- Ties the tops of a gripper's two side plates together and holds the screw that stops the jaws when they open.
- Datum: middle of the underside; y across the plates, z up.
- Plates: pads 15 mm wide, from y ±6 to ±21 mm with the 3 mm ribs on the plates' inner faces, each with an M5 thread at y ±15 mm.
- With the jaws open, two ears of the crosshead stand beside the bridge, at x ±8 mm and up to z 4.7 mm.
- Stop screw: M8x1, 10 mm long, on the centre line. A serrated washer of 15 mm and a thin nut lock it from above.
- Blow from below on the stop screw: 1,250 N at each fast opening.
- The gripped bar's lowest point is at z 11.5 mm. The stop screw's top must stay at z 9.7 mm and the nut needs 3.3 mm of height with its washer.
- Dry air, light dust. Need: 600 a year.

This is a short beam, loaded in the middle and held by two screws 30 mm apart. The threaded hole takes more than half of its width, so the weakest section is 7 mm by 4.5 mm: 625 × 15 / 23.6 = 397 MPa. Aluminium 6061 yields at about 240, so the bridge is milled from quenched and tempered 42CrMo4 and nickel plated.

At 4.5 mm thick, it leaves the nut and washer a top at 7.8 mm, below the screw's end. The M8x1 thread runs through the full thickness.

It is 15 mm wide, like the pads and the washer, which leaves the crosshead's ears 0.5 mm on each side. It is 42 mm long, flush with the plates. The M5 heads are sunk 3.3 mm, in counterbores of 10 mm; 1.2 mm stays under each head. Low-head screws then stand out by 0.2 mm. The upper edges are chamfered.

The part in build123d (millimetres):

```python
"""Bridge. Origin: middle of the underside."""

from math import radians, tan
from build123d import *

EDGE, THREAD_LEAD = 0.3, 0.2  # edge break and lead-in chamfers
DRILL_POINT = 118
CLEARANCE_DRILL = {2.5: 2.7, 3: 3.2, 4: 4.3, 5: 5.5}
BODY_D = 42
GAP = 18  # between the cheeks
CHEEK_T = (BODY_D - GAP) / 2
BRIDGE_W, BRIDGE_T = 15, 4.5
BRIDGE_THREAD = 5
BRIDGE_SCREW_Y = (GAP + CHEEK_T) / 2
BRIDGE_CBORE_D, BRIDGE_CBORE_DEPTH = 10, 3.3
STOP_D = 8
SIDES = (1, -1)


def under(z):
    return Plane((0, 0, z), x_dir=(1, 0, 0), z_dir=(0, 0, -1))


def point_length(d):
    """Length of a twist drill's point."""
    return d / 2 / tan(radians(DRILL_POINT / 2))


def outline(corners):
    """A face through corners (x, y) or (x, y, radius)."""
    with BuildSketch() as flat:
        with BuildLine():
            Polyline(*[corner[:2] for corner in corners], close=True)
        make_face()
        for x, y, *radius in corners:
            if radius:
                fillet(flat.vertices().sort_by_distance((x, y, 0))[0], radius[0])
    return flat.sketch


def hole(*steps, lead=EDGE, pointed=False):
    """A hole along -z, as steps (diameter, depth), with a chamfer at its mouth."""
    mouth = steps[0][0] / 2
    corners = [(0, 0), (mouth + lead, 0)] if lead else [(0, 0)]
    top = lead
    for d, depth in steps:
        corners += [(d / 2, -top), (d / 2, -depth)]
        top = depth
    corners.append((0, -top - pointed * point_length(steps[-1][0])))
    with BuildPart() as tool:
        with BuildSketch(Plane.XZ):
            add(outline(corners))
        revolve(axis=Axis.Z)
    return tool.part


def bridge_plan():
    with BuildSketch() as plan:
        Rectangle(BRIDGE_W, BODY_D)
        chamfer(plan.vertices(), EDGE)
    return plan.sketch


with BuildPart() as bridge:
    with BuildSketch():
        add(bridge_plan())
    extrude(amount=BRIDGE_T)
    chamfer(bridge.edges().group_by(Axis.Z)[-1], EDGE)
    with Locations(Plane.XY.offset(BRIDGE_T), under(0)):
        add(hole((STOP_D, BRIDGE_T / 2), lead=THREAD_LEAD), mode=Mode.SUBTRACT)
    with Locations(*[(0, s * BRIDGE_SCREW_Y, BRIDGE_T) for s in SIDES]):
        add(hole((BRIDGE_CBORE_D, BRIDGE_CBORE_DEPTH), (CLEARANCE_DRILL[BRIDGE_THREAD], BRIDGE_T), lead=0), mode=Mode.SUBTRACT)

result = bridge.part
```
